You are designing the pull handle of a 1 kg server power supply, which also has to show the module's state to someone in the aisle behind the rack.

It stands on a flat steel panel. From the centre of its footprint: two 2.9 mm thread-forming screws come through the panel at 12.5 above and below and reach 8.7 mm beyond it. A 3 mm two-colour lamp comes through at the centre and reaches 3.4 mm. A mains plug on one side and the fan on the other leave 5.5 mm each way from the centre; on the plug's side the inlet's flange, 3 mm proud of the panel, leaves only 4.5. The panel's flat is 34.2 mm high here, half of it above the centre. With a cord strap wound on it, the handle may reach 45 mm to the rear. The strap is 12 wide and needs a bar to go round.

Pull: 150 N straight back, by hooked finger. Exhaust air is warm. Make 200,000 a year.

If the handle itself is the light guide, no separate window is needed. So it is clear polycarbonate, from a polished two-plate mould.

It is a closed loop, 34 long, 33 high and 7.4 thick, inside the 11 mm between plug and fan and 0.8 clear of the inlet's flange. The opening of 20.8 × 19.8 takes a finger; the rolled strap fills part of it, so it is undone first.

The bars are 6.6 deep. Taking the rear bar as simply supported over 26.4 mm, 150 N gives 150 × 26.4 / 4 = 990 N·mm; on a section modulus of about 48 mm³ that is 20 MPa, about a third of polycarbonate's yield.

Flutes 2.6 wide and 1.7 deep on both faces thin the bars to 4 mm along their middle, where bending stress is least. They start beyond the screw holes.

The holes are 2.6 at the mouth and 10 deep, so the screws don't bottom. The lamp's pocket is 4 deep. A slide forms all three from the foot's face; the outside drafts 1° either way from the middle.

The model, in CadQuery:

```python
"""Handle."""

import cadquery as cq

HANDLE_W = 7.4
HANDLE_L = 34
HANDLE_H = 33
HANDLE_BAR = 6.6
HANDLE_R = 5
HANDLE_SCREWS, PILOT_D = 12.5, 2.5
PILOT_DEPTH, LAMP_POCKET, LAMP_DEPTH = 10, (3.8, 18), 4
FLUTE_W, FLUTE_DEPTH = 2.6, 1.7  # flutes core out the bars
DRAFT = 1


def make_handle_cores():
    """The hollows in the handle's foot: two screw holes and the lamp's pocket."""
    pilots = (
        cq.Workplane("YZ")
        .pushPoints([(0, -HANDLE_SCREWS), (0, HANDLE_SCREWS)])
        .circle(PILOT_D / 2 + 0.05)
        .extrude(PILOT_DEPTH, taper=DRAFT * 0.6)
    )
    pocket = (
        cq.Workplane("YZ")
        .slot2D(LAMP_POCKET[1], LAMP_POCKET[0], 90)
        .extrude(LAMP_DEPTH, taper=DRAFT)
    )
    return pilots.union(pocket)


def make_flute(side):
    """The U-shaped flute in one side of the handle, open to that side."""
    run, rise = HANDLE_L - HANDLE_BAR / 2, (HANDLE_H - HANDLE_BAR) / 2
    start, w = PILOT_DEPTH + 1, FLUTE_W / 2
    bend = 1.5 + w  # radius of the middle line
    cx, cy = run - bend, rise - bend
    plane = cq.Plane((0, side * HANDLE_W / 2, 0), (1, 0, 0), (0, -side, 0))
    return (
        cq.Workplane(plane)
        .moveTo(start, rise + w)
        .lineTo(cx, rise + w)
        .tangentArcPoint((run + w, cy), relative=False)
        .lineTo(run + w, -cy)
        .tangentArcPoint((cx, -rise - w), relative=False)
        .lineTo(start, -rise - w)
        .lineTo(start, -rise + w)
        .lineTo(cx, -rise + w)
        .tangentArcPoint((run - w, -cy), relative=False)
        .lineTo(run - w, cy)
        .tangentArcPoint((cx, rise - w), relative=False)
        .lineTo(start, rise - w)
        .close()
        .extrude(FLUTE_DEPTH, taper=5 * DRAFT)
    )


outline = cq.Sketch().rect(2 * HANDLE_L, HANDLE_H).vertices().fillet(HANDLE_R).reset()
opening = (
    cq.Sketch()
    .rect(HANDLE_L - 2 * HANDLE_BAR, HANDLE_H - 2 * HANDLE_BAR)
    .vertices()
    .fillet(2.2)
    .reset()
)
window = (
    cq.Workplane("XZ", origin=(HANDLE_L / 2, 0, 0))
    .placeSketch(opening)
    .extrude(HANDLE_W / 2, both=True, taper=-DRAFT)
)
behind = cq.Workplane("YZ").rect(2 * HANDLE_H, 2 * HANDLE_H).extrude(-2 * HANDLE_L)

handle = (
    cq.Workplane("XZ")
    .placeSketch(outline)
    .extrude(HANDLE_W / 2, both=True, taper=DRAFT)
    .cut(window)
    .cut(behind)
)
handle = (
    handle.faces("<Y or >Y")
    .edges()
    .filter(lambda edge: edge.Center().x > 1)
    .fillet(0.8)
)
for side in (-1, 1):
    handle = handle.cut(make_flute(side))

result = handle.cut(make_handle_cores())
```
